A prosthetic hand plugs into the forearm with an anodised aluminium journal of 23.88 mm, which the wearer also turns by hand, so it needs a plain bearing that runs without care and lets the journal enter easily. The bearing sits in a 32.00 mm bore, 21.5 mm deep, in an aluminium ring, against a front shoulder with a 27 mm opening through which the journal comes. Release latches lie against its rear face and push it onto the shoulder with up to 250 N when a load hangs from the hand; 150 are needed a year.

Acetal slides well on anodised aluminium and does not mark it when the hand is plugged in askew. I turn and bore the bush in one chucking, so that both diameters are concentric.

It is pressed in: the outside is 32.1 mm, and the bore is made 24.1 mm because the squeeze closes it by about 0.1 mm. The fitted 24.0 mm leaves 0.12 mm of play. Over 20.5 mm of straight bore that allows a tilt of about 0.3 degrees.

The bush fills the full depth of its seat, so the latches have a face to push on. The shoulder covers its front face between 27 and 31 mm, 182 mm², and carries the 250 N at 1.4 MPa.

The front edge is chamfered outside to start the press fit. The bore opens to 25.2 mm over the first millimetre and guides the journal in.

The model, in FreeCAD:

```python
"""Wrist bush. z points toward the hand: the front face, on the shoulder, lies at z = -8.5 and the rear face at z = -30."""

import FreeCAD as App
import Part
from FreeCAD import Vector

WRIST_BORE = 24
WRIST_OD = 32
WRIST_SEAT = -8.5
WRIST_SEAT_END = -30
WRIST_PRESS = 0.1  # the loose bush is larger by this outside and inside: its bore closes as it goes in


def turned(profile):
    """Revolves a profile of (diameter, z) about z."""
    points = [Vector(d / 2, 0, z) for d, z in profile]
    face = Part.Face(Part.makePolygon(points + points[:1]))
    return face.revolve(Vector(0, 0, 0), Vector(0, 0, 1), 360)


WRIST_BUSH_OUTSIDE = [(WRIST_OD - 1, WRIST_SEAT), (WRIST_OD + WRIST_PRESS, WRIST_SEAT - 0.5), (WRIST_OD + WRIST_PRESS, WRIST_SEAT_END)]
WRIST_BUSH_INSIDE = [(WRIST_BORE + 1.2, WRIST_SEAT), (WRIST_BORE + WRIST_PRESS, WRIST_SEAT - 1), (WRIST_BORE + WRIST_PRESS, WRIST_SEAT_END)]

bush = turned(WRIST_BUSH_OUTSIDE + WRIST_BUSH_INSIDE[::-1])

result = bush
Part.show(result)
```
